Datum: centre of the 40 x 20 mm case's top face; x toward the motor, z up; mm.
- Closes a waterproof servo's gearcase, holds three gear axes and mounts the servo. 50,000 a year.
- Bearing 12 x 3 at x −10, z 8.7 to 11.7, 275 N. O-ring 6 x 0.8 above it on the 6 mm shaft.
- Bushes 4 x 2.2, chamfered over 0.3 at both ends, from z 8.7, at x 1 (320 N) and x 10 (120 N). Axes within 0.03.
- Gear deck's rim, 37.09 x 17.09 x 1.6, locates it.
- Gears: 17 across at x −10, to z 5.3; 15 across at x 1, z 5.65 to 8.35.
- Shaft lug, radius 7.3, z 5.3 to 8.35, must stop 95° either side of −x; 440 N.
- Four 2 mm thread-forming screws at ±17.6, ±7.6 reach z 6.7.
- Tray: four 4.4 holes on 48.5 x 10.
- Gasket under the face; label 10 x 14.6 x 0.2 on top.
- Horn turns above z 13.8. Mud and damp.

Damp must not move axes that are held to 0.03 mm, so I use PBT-GF30, which hardly swells. It is injection moulded, with 1° of draft on its outer walls. The bearing seat, the O-ring's bore, the bush seats and the 37.1 x 17.1 register are then milled in one set-up, because moulding alone won't hold that zone.

The bosses for the bearing and both bushes hang from the roof and share a 3.5 mm rib, so tooth forces pass between them and aren't left to the roof alone, which is 1.35 mm thick and only 1.05 under the label. The centre bush's chamfers leave 1.6 mm of its length to bear on the seat, and 320 N over 4 x 1.6 mm is 50 MPa.

The O-ring's bore is 7.24 mm, which squeezes the 0.8 cord to 0.62. The shaft boss ends at z 13.6, just under the horn.

Two buttresses reach in from the side walls to radius 6.1 and catch the lug on 1.2 x 2.7 mm. At 440 N that is about 135 MPa, near the plastic's limit, so they are for emergencies only. Screw pilots are 1.7 mm and 8.1 deep, clear of the screws' tips.

The part in CadQuery (millimetres):

```python
"""Top cover. The datum, the case's top face, lies at z = 27 here. stock: what the mould leaves on the seats that are milled."""

import math
import cadquery as cq

LENGTH, WIDTH, CORNER_R = 40, 20, 1.6
CASE_Z1 = 27
COVER_Z = CASE_Z1                           # the top cover seats on the case's top face
DRAFT, CORE_DRAFT, SHUT_DRAFT = 1, 0.6, 3   # outsides, insides, steel on steel
SCREW_X, SCREW_Y = 17.6, 7.6
SCREWS = [(i * SCREW_X, j * SCREW_Y) for i in (-1, 1) for j in (-1, 1)]
SCREW_D = 2
SCREW_PILOT = 1.7
WALL, FIT, POST_R, INSIDE_R = 1.25, 0.05, 2, 0.4   # wall, a step of play, corner posts, fillets
ROOM_W = WIDTH - 2 * WALL
LEAD_IN = 0.3
PROUD = 0.1
REGISTER_L = 37.1
REGISTER_W = 17.1
REGISTER_H, REGISTER_R = 1.6, 1
OUTPUT_X = -10
CENTRE_X, MOTOR_X = 1, 10
SHOULDER_Z, SHOULDER_KINK_X, SHOULDER_SLOPE, SHOULDER_R = 38, 1, 4.5, 0.4
HUMP_Z, HUMP_R, HUMP_DRAFT, HUMP_EDGE_R = 39.3, 9, 9, 0.7
HUMP_BACK_X, HUMP_BACK_LEAN, HUMP_BACK_R = 13.5, 35, 0.3
BOSS_Z, BOSS_D, BOSS_TOP_D, BOSS_SKIRT = 40.6, 13.1, 11, 0.5
HOLLOW_D, HOLLOW_DEPTH, LIP_D, SHAFT_HOLE = 10, 0.4, 8.1, 6.4
NOTCH_W, NOTCH_DEPTH = 1.1, 0.3
LABEL_X, LABEL_L, LABEL_W, LABEL_R = 6.8, 10, 14.6, 0.3
LABEL_SINK = 0.3
LABEL_GAP = 0.15
TAB_SPAN, TAB_W, TAB_Z, TAB_R = 54.2, 18.2, 30, 2
TAB_HOLE, TAB_PITCH_X, TAB_PITCH_Y, TAB_SLOT = 4.4, 48.5, 10, 2.5   # standard servo tray, 48.5 x 10
RIB_T, RIB_H, RIB_TIP_X, RIB_TIP_H = 1.3, 1.7, 25.8, 0.3
EJECTOR_D, EJECTOR_X, EJECTOR_SINK = 3, 23.5, 0.1
ROOF, COVER_WALL, BOSS_WALL, TIE_T, PILOT_DEPTH = 1.35, 1.6, 1.7, 3.5, 8.1
STAGES = [(0.3, 9, 51, 0.5, 3.5), (0.3, 12, 48, 0.55, 4.48), (0.3, 11, 49, 0.55, 4.17), (0.5, 11, 33, 0.5, 6.95)]
BUSH_D = 4
BUSH_H = 2.2
BUSH_BOSS_D = 6.2
BUSH_PRESS = 0.04
BEARING_PRESS = 0.04
BUSH_SEAT_D = BUSH_D - BUSH_PRESS
END_PLAY, FACE_GAP, GEAR_GAP = 0.25, 0.35, 0.2   # of the gears between their bushes; between wheels that overlap; round their tips
UPPER_BUSH_Z = 35.7
WHEEL3_H = 2.7
GEAR_TOP_Z = UPPER_BUSH_Z - END_PLAY
WHEEL3_Z = GEAR_TOP_Z - PROUD - WHEEL3_H
BEARING_OD = 12
BEARING_H = 3
OUTER_RING_D = 10.4
BEARING_RELIEF = 0.2
UPPER_BEARING_Z = 35.7
STOP_ANGLE = 95
STOP_W = 2.4
BUTTRESS_R, BUTTRESS_L = 6.1, 5.5                               # what the lug meets in the top cover
SHAFT_GLAND_D = 7.24
SHAFT_GLAND_Z = 39.75
COVER_SEAT_D = BEARING_OD - BEARING_PRESS


def level(z, x=0):
    return cq.Workplane("XY", origin=(x, 0, z))


def tan(degrees):
    return math.tan(math.radians(degrees))


def wheel_d(stage):
    module, _, teeth, shift, _ = STAGES[stage]
    return module * (teeth + 2 - 2 * shift)


def rounded(length, width, radius):
    return cq.Sketch().rect(length, width).vertices().fillet(radius)


def corners(radius):
    """Four fields that run from that radius round each case screw out past the case's corner."""
    size = 8
    return (
        cq.Sketch()
        .rarray(2 * (SCREW_X - radius) + size, 2 * (SCREW_Y - radius) + size, 2, 2)
        .rect(size, size)
        .reset()
        .vertices()
        .fillet(radius)
    )


def turned(*points):
    """The half section through (radius, z) points, revolved about the output shaft."""
    return (
        cq.Workplane("XZ", origin=(OUTPUT_X, 0, 0))
        .polyline(points)
        .close()
        .revolve(360, (0, 0, 0), (0, 1, 0))
    )


def beyond(plane):
    """All that lies on the side of the plane its normal points to."""
    return cq.Workplane(plane).rect(3 * LENGTH, 3 * LENGTH).extrude(LENGTH)


def shoulder_plane(drop=0):
    return cq.Plane((SHOULDER_KINK_X, 0, SHOULDER_Z - drop), (0, 1, 0), (tan(SHOULDER_SLOPE), 0, 1))


def hump(inset):
    """The raised roof over the gears; with an inset, the room under it."""
    foot_z, radius = SHOULDER_Z - 1.5 * (1 + inset), HUMP_R - inset
    back = cq.Plane((HUMP_BACK_X - inset / 3, 0, HUMP_Z - inset), (0, 1, 0), (1, 0, tan(HUMP_BACK_LEAN)))
    return (
        level(foot_z)
        .moveTo(OUTPUT_X, -radius)
        .lineTo(OUTPUT_X + LENGTH, -radius)
        .lineTo(OUTPUT_X + LENGTH, radius)
        .lineTo(OUTPUT_X, radius)
        .threePointArc((OUTPUT_X - radius, 0), (OUTPUT_X, -radius))
        .close()
        .extrude(HUMP_Z - inset - foot_z, taper=SHUT_DRAFT if inset else HUMP_DRAFT)
        .cut(beyond(back))
        .faces(">Z").edges("not >X").fillet(INSIDE_R if inset else HUMP_EDGE_R)
        .faces(">X").edges("not <Z").fillet(HUMP_BACK_R)
    )


def gear_room():
    # the inside of the top cover
    ceiling_z, boss_z = HUMP_Z - ROOF, UPPER_BUSH_Z + PROUD
    room = (
        level(COVER_Z)
        .rect(LENGTH - 2 * COVER_WALL, WIDTH - 2 * COVER_WALL)
        .extrude(SHOULDER_Z - ROOF - COVER_Z, taper=CORE_DRAFT)
        .cut(beyond(shoulder_plane(ROOF)))
    )
    # the walls give way to the output wheel
    room = room.union(
        level(COVER_Z, OUTPUT_X).circle(ROOM_W / 2).extrude(WHEEL3_Z + FACE_GAP - COVER_Z, taper=CORE_DRAFT)
    )
    room = room.cut(
        level(COVER_Z).placeSketch(corners(POST_R - FIT)).extrude(SHOULDER_Z - COVER_Z, taper=-CORE_DRAFT)
    )
    room = room.union(hump(ROOF))
    # bosses of the bearing and the two bushes, tied by a rib
    height = ceiling_z - boss_z
    bosses = (
        level(boss_z)
        .rect(MOTOR_X - OUTPUT_X, TIE_T)
        .extrude(height, taper=-DRAFT)
        .moveTo(OUTPUT_X, 0)
        .circle(BEARING_OD / 2 + BOSS_WALL)
        .extrude(height, taper=-DRAFT)
        .pushPoints([(CENTRE_X, 0), (MOTOR_X, 0)])
        .circle(BUSH_BOSS_D / 2)
        .extrude(height, taper=-DRAFT)
    )
    return room.cut(bosses)


def buttresses():
    # the two end stops, which hang from the bearing's boss and lean on the side walls
    stop = (
        level(WHEEL3_Z)
        .moveTo(OUTPUT_X + WIDTH / 2, -(STOP_W + BUTTRESS_L) / 2)
        .rect(WIDTH, BUTTRESS_L)
        .extrude((SHOULDER_Z + HUMP_Z - ROOF) / 2 - WHEEL3_Z, taper=-CORE_DRAFT)
        .rotate((OUTPUT_X, 0, 0), (OUTPUT_X, 0, 1), 180 - STOP_ANGLE)
        .intersect(level(WHEEL3_Z).box(LENGTH, WIDTH - COVER_WALL, 2 * WIDTH))
    )
    for x, radius in ((OUTPUT_X, BUTTRESS_R), (CENTRE_X, wheel_d(2) / 2 + 2 * GEAR_GAP)):
        stop = stop.cut(level(WHEEL3_Z, x).circle(radius).extrude(HUMP_Z - WHEEL3_Z, taper=CORE_DRAFT))
    return stop.mirror("XZ", union=True)


stock = 0

mouth_z, seat_z, seat_r = UPPER_BUSH_Z + PROUD, UPPER_BEARING_Z + BEARING_H, COVER_SEAT_D / 2
relief_z, gland_r = seat_z + BEARING_RELIEF, SHAFT_GLAND_D / 2
hollow_z, root_x, lean = BOSS_Z - HOLLOW_DEPTH, LENGTH / 2 - WALL / 2, 0.1

# the body, its shoulder rounded all along the rim but not across the kink
cover = (
    level(COVER_Z)
    .placeSketch(rounded(LENGTH, WIDTH, CORNER_R))
    .extrude(SHOULDER_Z - COVER_Z, taper=DRAFT)
    .cut(beyond(shoulder_plane()))
)
cover = (
    cover.edges()
    .filter(lambda e: e.BoundingBox().zmin > TAB_Z and abs(e.Center().x - SHOULDER_KINK_X) > 0.01)
    .fillet(SHOULDER_R)
)
cover = cover.union(hump(0))

# mounting tabs with their ribs, open holes and ejector marks
cover = cover.union(
    level(COVER_Z).placeSketch(rounded(TAB_SPAN, TAB_W, TAB_R)).extrude(TAB_Z - COVER_Z, taper=DRAFT)
)
rib = (
    cq.Workplane("XZ")
    .polyline([(root_x, TAB_Z), (RIB_TIP_X, TAB_Z), (RIB_TIP_X - lean, TAB_Z + RIB_TIP_H), (root_x, TAB_Z + RIB_H)])
    .close()
    .extrude(RIB_T / 2, both=True)
)
cover = cover.union(rib).union(rib.mirror("YZ"))
cover = cover.cut(
    level(COVER_Z)
    .rarray(TAB_PITCH_X, TAB_PITCH_Y, 2, 2)
    .circle(TAB_HOLE / 2)
    .extrude(TAB_Z - COVER_Z, taper=-DRAFT)
)
cover = cover.cut(
    level(COVER_Z)
    .rarray(TAB_SPAN, TAB_PITCH_Y, 2, 2)
    .rect(TAB_HOLE, TAB_SLOT)
    .extrude(TAB_Z - COVER_Z, taper=-DRAFT)
)
cover = cover.cut(
    level(COVER_Z).pushPoints([(-EJECTOR_X, 0), (EJECTOR_X, 0)]).circle(EJECTOR_D / 2).extrude(EJECTOR_SINK)
)

# shaft boss: a notched cone, a hollow and a lip
cover = cover.union(
    turned((0, HUMP_Z), (BOSS_D / 2, HUMP_Z), (BOSS_D / 2 - lean, HUMP_Z + BOSS_SKIRT), (BOSS_TOP_D / 2, BOSS_Z), (HOLLOW_D / 2, BOSS_Z),
           (HOLLOW_D / 2 - lean, hollow_z), (LIP_D / 2, hollow_z), (LIP_D / 2 - lean, BOSS_Z), (0, BOSS_Z))
)
cover = cover.cut(
    level(BOSS_Z, OUTPUT_X)
    .polarArray(BOSS_TOP_D / 2, 0, 360, 4)
    .rect(BOSS_D - BOSS_TOP_D, NOTCH_W)
    .extrude(-NOTCH_DEPTH)
)

# label recess, drawn at its floor
inset = LABEL_GAP - LABEL_SINK * tan(SHUT_DRAFT)
cover = cover.cut(
    level(HUMP_Z - LABEL_SINK, LABEL_X)
    .placeSketch(rounded(LABEL_L + 2 * inset, LABEL_W + 2 * inset, LABEL_R - LABEL_SINK * tan(SHUT_DRAFT)))
    .extrude(LABEL_SINK, taper=-SHUT_DRAFT)
)
cover = cover.cut(gear_room())

# bearing seat, O-ring gland, bush seats and screw pilots
cover = cover.cut(
    turned((0, mouth_z), (seat_r + LEAD_IN, mouth_z), (seat_r - stock, mouth_z + LEAD_IN + stock), (seat_r - stock, seat_z - stock),
           (OUTER_RING_D / 2, seat_z - stock), (OUTER_RING_D / 2, relief_z), (gland_r + LEAD_IN / 2, relief_z),
           (gland_r - stock, relief_z + LEAD_IN / 2 + stock), (gland_r - stock, SHAFT_GLAND_Z), (SHAFT_HOLE / 2, SHAFT_GLAND_Z),
           (SHAFT_HOLE / 2, BOSS_Z), (0, BOSS_Z))
)
cover = cover.cut(
    level(UPPER_BUSH_Z)
    .pushPoints([(CENTRE_X, 0), (MOTOR_X, 0)])
    .circle(BUSH_SEAT_D / 2 - stock)
    .extrude(BUSH_H - stock)
)
cover = cover.cut(level(COVER_Z).pushPoints(SCREWS).circle(SCREW_PILOT / 2).extrude(PILOT_DEPTH))
cone = cq.Solid.makeCone(SCREW_D / 2, SCREW_PILOT / 2, LEAD_IN)
cover = cover.cut(level(COVER_Z).pushPoints(SCREWS).eachpoint(lambda loc: cone.moved(loc), True))
cover = cover.union(buttresses())

# the register for the deck's rim, from post to post along each wall
if not stock:
    slot_x, slot_y = REGISTER_L / 2 - REGISTER_R, REGISTER_W / 2 - REGISTER_R
    cover = cover.cut(
        level(COVER_Z)
        .pushPoints([(0, -slot_y), (0, slot_y)])
        .slot2D(2 * (SCREW_X - POST_R), 2 * REGISTER_R)
        .extrude(REGISTER_H + LEAD_IN)
    )
    cover = cover.cut(
        level(COVER_Z)
        .pushPoints([(-slot_x, 0), (slot_x, 0)])
        .slot2D(2 * (SCREW_Y - POST_R), 2 * REGISTER_R, 90)
        .extrude(REGISTER_H + LEAD_IN)
    )

result = cover
```
